Two of these, one turned over, lie face to face and form the head of hand-squeezed folding scissors; 400,000 are needed a year. With the scissor rivet as origin and y toward the tips, each turns on its handle's 3.1 mm pin at (8.6, −15.1), has 1.5 mm of depth, must cut at least 20 mm, stand open by 12 mm at the tips and cross its mate within 28° of closing. The handle, splayed 25° at rest, locks to the blade through a spring end 1.15 mm high that presses 2.9 mm from the pin and pushes with 345 N along the handle; it must also fold through 169° and be held there, while a 1.85 mm peg starting at (5.7, −10.7) swings 19.8° about the pin and stops against the blade, and the mate's return lever pushes near (−2.5, −5.2).

Edge and cam both need hard steel, so the blade is 420 stainless, blanked, reamed, hardened to 55 HRC and ground to 1.48 mm. The tip is at (−7, 30.2), so two tips stand 14 mm apart and meet after 2 × atan(7 / 30.2) = 26.1°. That leaves 1.9° for them to cross.

An 11° bevel thins the blade but leaves a 0.4 mm land. On this the edge is ground at 60°, which is blunt enough to last.

Two flat blades don't press on each other all along the cut. So after hardening and grinding, which could undo it, and before it is riveted, each is bent 0.22° toward its mate, in one long arc from y = 2.5 to y = 23.5, which brings the tip 0.07 mm over. Riveted, the two spring each other back, and that presses their edges together where they cross. The program draws the blade as it then sits, flat.

Round the pin hole the tang is a cam. A flat at 2.9 mm ends in a shoulder that takes the spring's push. A round of 3.8 mm lifts the spring during folding. A second flat at 3.1 mm lies 4° past the folded stop, so the spring keeps pulling the handle shut. The peg runs in a 3.7 mm round opening, whose sides are its two stops; 1.7 mm of steel remains between it and the pin hole. The 3 mm rivet hole is countersunk to 4.6 mm on the outer face.

CAD program (OpenSCAD, mm):

```openscad
// Blade.

$fn = 96;
eps = 0.01;
ARC_STEPS = 24;  // segments in each rounded corner

PLATE = 1.52;  // the sheet
BLADE_T = 1.48;  // blades after grinding
POST_AT = [8.6, -15.1];
SPLAY = 25;
FOLD = 169;
POST_HOLE = 3.175;
PIVOT_HOLE = 3;
PIVOT_SINK = 4.6;

function turned(x, y, angle) =
    [x * cos(angle) - y * sin(angle), x * sin(angle) + y * cos(angle)];

function moved(corners, to, angle) =
    [for (c = corners) [each to + turned(c[0], c[1], angle), c[2]]];

// Corners about the post, in the head's coordinates.
function at_post(corners) = moved(corners, POST_AT, SPLAY - 90);

function cam_lead(crown, flat) = acos((flat - CAM_R) / (crown - CAM_R)) + 2;

function cam_corner(crown, flat, facing, way) =
    let (lead = cam_lead(crown, flat))
    [each turned(flat, way * (crown - flat * cos(lead)) / sin(lead), facing), CAM_R];

// A round of radius crown between two flats [distance, the angle that it faces].
function cam(crown, first, last) =
    let (
        from = first[1] + cam_lead(crown, first[0]),
        to = last[1] - cam_lead(crown, last[0])
    )
    [
        cam_corner(crown, first[0], first[1], 1),
        [each turned(crown / cos((to - from) / 2), 0, (from + to) / 2), crown],
        cam_corner(crown, last[0], last[1], -1)
    ];

CAM_FLAT = 2.9;
CAM_R = 0.6;
TANG_CROWN = 3.8;
// folded, the springs bear on flats that lie PULL degrees past the stop, and so draw the handles together
SHUT_FLAT = 3.1;
PULL = 4;
SHOULDER = -1.6;
SHOULDER_TOP = -4.05;
TIP = [-7, 30.2];
EDGE_L = 25.5;
EDGE_ANGLE = 17.5;
EDGE_HEEL = TIP + EDGE_L * [sin(EDGE_ANGLE), -cos(EDGE_ANGLE)];
LAND = 0.4;
FACE_BEVEL = 11;
EDGE_BEVEL = 60;
PLUNGE_Y = 4.8;  // the bevel ends in a square step, with no rounded run-out
BLADE = [
    [each TIP, 0], [-8.9, 28, 4], [-9.3, 18.5, 60], [-4.9, -5.1, 0.8],
    [-2.4, -5.2, 4], [1, -6, 1], [-0.3, -8.6, 1], [2.2, -11.3, 10],
    each at_post([
        [SHOULDER, SHOULDER_TOP, 0.2],
        [SHOULDER, -CAM_FLAT, 0.2],
        each cam(TANG_CROWN, [CAM_FLAT, -90], [SHUT_FLAT, FOLD + PULL - 90])
    ]),
    [10.4, -10.9, 10], [6.9, -0.6, 4], [each EDGE_HEEL, 2]
];
OPENING = [6.55, -10.4];
OPENING_D = 3.7;

function unit(v) = v / norm(v);

// The arc that rounds a corner, as points.
function rounded(before, corner, after) =
    let (
        at = [corner[0], corner[1]],
        r = corner[2],
        back = unit([before[0], before[1]] - at),
        ahead = unit([after[0], after[1]] - at),
        half = acos(back * ahead) / 2,
        centre = at + unit(back + ahead) * (r / sin(half)),
        start = at + back * (r / tan(half)) - centre,
        sweep = atan2(cross(ahead, back), -(back * ahead))
    )
    [for (i = [0 : ARC_STEPS]) centre + turned(start[0], start[1], sweep * i / ARC_STEPS)];

// A closed outline through corners [x, y, radius], of which the first is sharp.
module outline(corners) {
    n = len(corners);
    polygon([
        [corners[0][0], corners[0][1]],
        for (i = [1 : n - 1])
            each rounded(corners[i - 1], corners[i], corners[(i + 1) % n])
    ]);
}

// Puts children on the plane that rises from the edge at height z toward its left,
// with x from heel to tip.
module bevel_plane(z, angle) {
    translate([EDGE_HEEL[0], EDGE_HEEL[1], z])
        rotate([angle, 0, 90 + EDGE_ANGLE])
            children();
}

// Drawn flat, as it sits against its mate. After grinding it is bent 0.22 degrees toward the mate (-Z),
// in one long arc from y = 2.5 to y = 23.5, so that the edges press all along
module blade() {
    difference() {
        linear_extrude(BLADE_T)
            difference() {
                outline(BLADE);
                translate(POST_AT) circle(d = POST_HOLE);
                translate(OPENING) circle(d = OPENING_D);
                circle(d = PIVOT_HOLE);
            }
        // 90 degree countersink of the pivot hole
        translate([0, 0, BLADE_T - PIVOT_SINK / 2])
            cylinder(h = PIVOT_SINK / 2 + eps, r1 = 0, r2 = PIVOT_SINK / 2 + eps);
    }
}

// the broad bevel, to its plunge line
module bevel() {
    intersection() {
        bevel_plane(LAND, FACE_BEVEL)
            translate([-3 * EDGE_L / 2, -EDGE_L / 2, 0])
                cube([3 * EDGE_L, EDGE_L, PLATE]);
        translate([-2 * EDGE_L, PLUNGE_Y, -2 * EDGE_L])
            cube(4 * EDGE_L);
    }
}

// the cutting edge
module cutting_edge() {
    bevel_plane(0, EDGE_BEVEL)
        translate([0, -2, 0])
            cube([EDGE_L + 1, 4, 2]);
}

difference() {
    blade();
    bevel();
    cutting_edge();
}
```
